In three joints of a robot arm, a thin aluminium tube runs back from the gear's output plate to an encoder, and something must hold it square and central on that plate. The plate has a 31 mm bore, 6 mm deep, and three M3 threads, 5 mm deep, 20 mm from the axis at 60°, 180° and 300°. The tube's end is 17.04 mm across, and its shoulder has to stop 4 mm inside the plate's outer face. Wires leave through the tube, and the narrowest opening in front of the plate is 72 mm across. The tube passes on only the drag of a small ball bearing, but any tilt shows as an error in the measured angle. The yearly need is 3,000.

The tube's direction depends on how long it is gripped and how true the grip is to the plate. A turned disc with a hub gives both, since hub, bore and face can be cut in one clamping.

The disc is 50 mm across and 3 mm thick. Its hub, 30.98 mm across, reaches 4 mm into the plate's bore with 0.02 mm of play as turned, and its end is the stop for the tube's shoulder. The 17 mm bore runs through both, 7 mm in all. Less a 0.3 mm chamfer at the bore's mouth and another on the tube's end, the tube is gripped over 6.4 mm with 0.04 mm of interference. That presses on the bore with about 23 MPa and swells the hub by up to 0.009 mm, so about 0.011 mm of its play is left when it goes into the plate. 6061 expands like the aluminium tube, so the grip does not change as the joint warms up.

Three M3 screws are countersunk, which leaves the face flat where the wires come out. Countersunk heads centre themselves and could pull against the hub, so the holes are drilled in a jig.

The model, in build123d:

```python
"""Arm tube flange."""

from types import SimpleNamespace as Sizes
from build123d import *

CLOSE_PLAY = 0.02  # off the pilots that line up a drive's bearings and encoder rings
LEAD_IN = 0.5
CLEAR = {3: 3.4, 4: 4.5, 8: 9}
SUNK_HEAD = 6.72  # ISO 10642 M3
THIRDS = (60, 180, 300)  # brake, tube flange and set screws
PLATE_T = 8
PLATE_HUB = 5
PLATE_COLLAR = 2
TUBE_BEARING_W = 5
RING_H = 3.5
RING_HUB = 0.8
READ_GAP = 1
PCB_T = 1.6
NUT_H = 2.5
THREAD_OUT = 0.3
POST_H = 6
DECK_T = 4
NECK_UP = 18
TUBE_FLANGE_T = 3
TUBE_HUB = 4
KEY_L = 10


def drive(**given):
    d = Sizes(**given)
    d.stack_top = d.stack_z + d.stack
    d.plate_z = d.stack_top + 8
    d.bearing_z = d.plate_z - PLATE_HUB
    d.brake_z = d.plate_z + PLATE_T
    d.key_z = d.brake_z + 1.5 + KEY_L / 2
    d.reader_z = d.brake_z + d.brake_h + POST_H
    d.motor_ring_z = d.reader_z - READ_GAP - RING_H
    d.shaft_top = d.motor_ring_z + RING_H + NUT_H + THREAD_OUT
    d.output_ring_z = d.reader_z + PCB_T + READ_GAP
    d.tube_bearing_z = d.output_ring_z + RING_H + RING_HUB
    d.tube_top = d.tube_bearing_z + TUBE_BEARING_W + NUT_H + THREAD_OUT
    d.skirt_z, d.skirt_bore = d.plate_z + d.plate_rim, d.brake + 2 * PLATE_COLLAR
    d.deck_z = d.tube_bearing_z + RING_HUB + DECK_T
    d.deck = d.deck_z - d.skirt_z
    d.board_z = d.deck_z + POST_H
    d.neck_top = d.board_z + NECK_UP
    d.shaft_index, d.tube_index = (d.ring_seat, d.motor_ring_z, d.shaft_top), (d.tube_end, d.output_ring_z, d.tube_top)
    d.tube_root, d.tube_nut = d.tube - 2, d.tube_end + 4
    return d


ARM = drive(name="Arm", motor_name="Elbow", od=84, motor=70, stack=18, stack_z=11.5, winding=5, rim=2, air=48, rotor_bore=38, torque=1.25, nm_per_amp=0.152, amps=8.2,
            bore=21, journal=30, bearing=42, bearing_no=6806, seal=37, brake_seat=27, ring_seat=25, shaft_nut=30, shaft_shim=35,
            brake=62, brake_h=17, brake_r=27.5, brake_screw=25, brake_nm=1.2, brake_w=7, plate_rim=8, tie_r=38.5, tie=50, guide=4, guide_l=45, post_r=37.5, ring=46,
            flat=32, board_hole=19, pad_x=-27.5, tube=19, tube_end=17, tube_bore=14, tube_bearing=26, tube_bearing_no=6803, tube_shim=24, flange=50, flange_hub=31, flange_r=20,
            flute_pcd=84, bundle=4.8, arch=38, motor_wire="AWG16 PTFE", lead_pitch=2.3,
            plugs=dict(motor=(23.5, -3.5), thermistor=(26, 8.5), brake=(26, 16.5), encoder=(13.5, 28), tube=(1, 28.3), port=(8, -29.3)), trunk="Mini-Fit 2x4",
            grams=dict(stack=179, windings=121, rotor=95, brake=235, disc=46, reader=8, ring=24))
FLIP = Rot(180, 0, 0)


def section(points, plane=Plane.XZ):
    """A closed outline through (r, z) points; a third number rounds that corner."""
    with BuildSketch(plane) as sketch:
        with BuildLine():
            Polyline([p[:2] for p in points], close=True)
        make_face()
        for p in points:
            if len(p) == 3:
                fillet(sketch.vertices().sort_by_distance((*p[:2], 0))[0], p[2])
    return sketch.sketch


def circle_of(radius, angles, z=0):
    return [Rot(0, 0, a) * Pos(radius, 0, z) for a in angles]


def flange_edge(d, z0, z1):
    """The rim of a flange, chamfered on both sides."""
    r = d / 2
    return [(r - LEAD_IN, z0), (r, z0 + LEAD_IN), (r, z1 - LEAD_IN), (r - LEAD_IN, z1)]


def turned(lines):
    outside, inside = lines
    return section(outside + inside[::-1])


def tube_flange_lines(d):
    hub, bore = (d.flange_hub - CLOSE_PLAY) / 2, d.tube_root / 2
    return ([*flange_edge(d.flange, -TUBE_FLANGE_T, 0), (hub, 0), (hub, TUBE_HUB - LEAD_IN), (hub - LEAD_IN, TUBE_HUB)],
            [(bore, -TUBE_FLANGE_T), (bore, TUBE_HUB - 0.3), (bore + 0.3, TUBE_HUB)])


d = ARM

with BuildPart() as piece:
    revolve(turned(tube_flange_lines(d)), Axis.Z)
    with Locations([p * FLIP for p in circle_of(d.flange_r, THIRDS, -TUBE_FLANGE_T)]):
        CounterSinkHole(CLEAR[3] / 2, SUNK_HEAD / 2, counter_sink_angle=90)

result = piece.part
```
